A padded waist belt closes in front with a side-release buckle, and this strap ties the buckle's socket to the belt's left side. Distances run along the belt from the spine. The belt's own 50 mm webbing ends at 280 mm and can be sewn through from 200 mm on. The socket's bar, 6 mm thick in a 51 mm slot, lies at about 337 mm, and between the two the belt bends round the flank. Closing the belt pulls with up to 40 N. At 260 mm the loop of a shoulder-strap ring is later stitched through this strap, and can pull on it with 200 N. It meets sweat and washing. Five are needed a year.

The bar's slot calls for 50 mm webbing, and polyester stands sweat and washing. I take it 1.5 mm thick: even the ring's full 200 N along the strap gives only 200/(50 × 1.5) = 2.7 MPa, so the seams matter more than the cloth.

One end turns round the bar and comes back on the strap. The lap starts 10 mm from the bar, which leaves room for the turn, and is 25 mm long. The other end reaches back to 205 mm from the spine, so that 75 mm lies on the belt's webbing. That seam also spans the ring's place at 260 mm, where the stitches then go through both layers. The strap is a plain length of about 195 mm, cut by laser, with no holes.

CAD program (build123d, mm):

```python
"""Buckle strap, drawn on the wearer's right: x points right, y forward and z up, and the belt's inner face crosses the spine at (0, -113).
For its place on the left it is turned by 180 degrees about the y axis."""

import math
from collections import namedtuple
from build123d import *

WEB_T = 1.5
BELT_WEB_W = 50
CLOTH_T = 1
PLY = WEB_T + 0.1  # from one layer of a sewn lap to the next
BAR_R = 2
WRAP_R = BAR_R + WEB_T / 2
EYE_L = 10  # from a bar to the lap that closes the webbing round it
BELT_BACK_Y = -113
BACK_FLAT, RING_FLAT, HIP_FLAT, FLANK_FLAT = 42, 30, 56, 10
BACK_ARC, HIP_ARC, FLANK_ARC = (22, 60), (46, 78), (36, 45)
CORE_T = 8
PAD_T = CORE_T + 2 * CLOTH_T
GIRTH_RANGE = (750, 1150)
ANCHOR_RUN = 280  # from the spine: the webbing is sewn to the pad so far
TAIL_KEEPER_W = 20
TAIL_KEEPER_RUN = 315
Clasp = namedtuple("Clasp", "webbing length width thick wall mouth bar wrap nose window")
BELT_CLASP = Clasp(BELT_WEB_W, 96, 58, 13, 2, 22, 3, (40, 3.3), (44.5, -3.3), (18, 8))
BUCKLE_STAND = 3
LINK_LAP = 25


def arc(turn, radius):
    return math.radians(abs(turn)) * radius, turn


def stepped(length, turn):
    if not turn:
        return Pos(length, 0)
    side = length / math.radians(turn)
    return Pos(0, side) * Rot(0, 0, turn) * Pos(0, -side)


def run_of(steps):
    return sum(length for length, _ in steps)


def first(steps, run):
    """The steps up to that run."""
    taken = []
    for length, turn in steps:
        if run > 1e-6:
            taken.append((min(length, run), turn * min(1, run / length)))
        run -= length
    return taken


def station(course, run):
    place, steps = course
    for step in first(steps, run):
        place = place * stepped(*step)
    return place


def both_ways(steps, y=0):
    """The course that runs through these steps to either side of (0, y)."""
    end = station((Pos(0, y), steps), run_of(steps))
    (length, turn), rest = steps[0], steps[1:]
    return Location((-end.position.X, end.position.Y, 0), (0, 0, -sum(t for _, t in steps))), [*rest[::-1], (2 * length, 2 * turn), *rest]


def reeved(*bars):
    """The course of a strap round bars (x, y, radius): positive turns left, and the two ends have radius 0."""
    runs = []
    for (x0, y0, r0), (x1, y1, r1) in zip(bars, bars[1:]):
        span = math.hypot(x1 - x0, y1 - y0)
        runs.append((math.sqrt(span**2 - (r1 - r0) ** 2), math.degrees(math.atan2(y1 - y0, x1 - x0) - math.asin((r1 - r0) / span))))
    steps = [(runs[0][0], 0)]
    for (_, before), (length, after), (_, _, r) in zip(runs, runs[1:], bars[1:]):
        steps += [arc(math.copysign((after - before) * math.copysign(1, r) % 360, r), abs(r)), (length, 0)]
    return Location((*bars[0][:2], 0), (0, 0, runs[0][1])), steps


def sewn_eye(place, lap, radius=WRAP_R):
    """The first bars of a strap that turns round a bar at place and leaves along its x; its end is lapped on it and sewn."""
    ply = PLY - radius
    return [(*flat_xy(place * Pos(EYE_L + lap, ply)), 0), (*flat_xy(place * Pos(EYE_L, ply + 2 * WRAP_R)), -2 * WRAP_R), (*flat_xy(place), radius)]


def strip(course, near, far):
    """The section of a layer that lies from near to far on the right of a course."""
    with BuildSketch() as section:
        with BuildLine():
            ends = []
            for offset in (near, far):
                here, side = course[0], Pos(0, -offset)
                for length, turn in course[1]:
                    a, mid, b = ((here * stepped(length * f, turn * f) * side).position for f in (0, 0.5, 1))
                    ThreePointArc(a, mid, b) if turn else Line(a, b)
                    here = here * stepped(length, turn)
                ends.append(((course[0] * side).position, b))
            for a, b in zip(*ends):
                Line(a, b)
        make_face()
    return section.sketch


def flat_xy(place):
    return place.position.X, place.position.Y


BELT_REAR = [(BACK_FLAT, 0), arc(*BACK_ARC), (RING_FLAT, 0), arc(*HIP_ARC), (HIP_FLAT, 0), arc(*FLANK_ARC), (FLANK_FLAT, 0)]
FRONT_RUN = run_of(BELT_REAR)
FRONT_TURN = 180 - BACK_ARC[0] - HIP_ARC[0] - FLANK_ARC[0]
FRONT_R = station((Location(), BELT_REAR), FRONT_RUN).position.X / math.sin(math.radians(FRONT_TURN))
BELT_HALF = [*BELT_REAR, arc(FRONT_TURN, FRONT_R)]
GIRTH = 2 * run_of(BELT_HALF)
WAISTLINE = both_ways(BELT_HALF, BELT_BACK_Y)


def on_belt(run, out=0):
    """The station so far from the spine, positive to the right: x along the belt, y toward the body."""
    return station(WAISTLINE, GIRTH / 2 + run) * Pos(0, -out)


STRAP_OUT = PAD_T + WEB_T / 2 + PLY  # from the belt's inner face to the middle of this strap, which lies on the belt's webbing
BELT_WRAP_R = BELT_CLASP.bar + WEB_T / 2
FLANK_RUN, LAP_RUN = run_of(BELT_REAR[:5]), ANCHOR_RUN - 1.5 * BELT_WEB_W
FRONT_CENTRE = flat_xy(on_belt(FRONT_RUN, -FRONT_R))
BELT_BUCKLE_RUN = GIRTH_RANGE[0] - TAIL_KEEPER_RUN - (TAIL_KEEPER_W + BELT_CLASP.length) / 2  # the buckle's middle: with the belt at its least girth, the buckle just meets the loop on the right side that holds the belt's loose end
BUCKLE = on_belt(-BELT_BUCKLE_RUN, STRAP_OUT + BUCKLE_STAND) * Rot(0, 0, 180)
BUCKLE_EYE, ROUND_FRONT = Rot(0, 180, 0) * BUCKLE * Pos(-BELT_CLASP.nose[0], BELT_CLASP.nose[1]), (*FRONT_CENTRE, -FRONT_R - STRAP_OUT)
BUCKLE_STRAP = reeved(  # from the lapped end round the buckle's bar, and back along the belt
    *sewn_eye(reeved((*flat_xy(BUCKLE_EYE), BELT_WRAP_R), ROUND_FRONT)[0], LINK_LAP, BELT_WRAP_R),
    ROUND_FRONT,
    (*flat_xy(on_belt(FLANK_RUN, -FLANK_ARC[1])), -FLANK_ARC[1] - STRAP_OUT),
    (*flat_xy(on_belt(LAP_RUN, STRAP_OUT)), 0),
)
course = BUCKLE_STRAP
width = BELT_WEB_W
near = -WEB_T / 2
far = WEB_T / 2

with BuildPart() as webbing:
    extrude(strip(course, near, far), amount=width / 2, both=True)

result = webbing.part
```
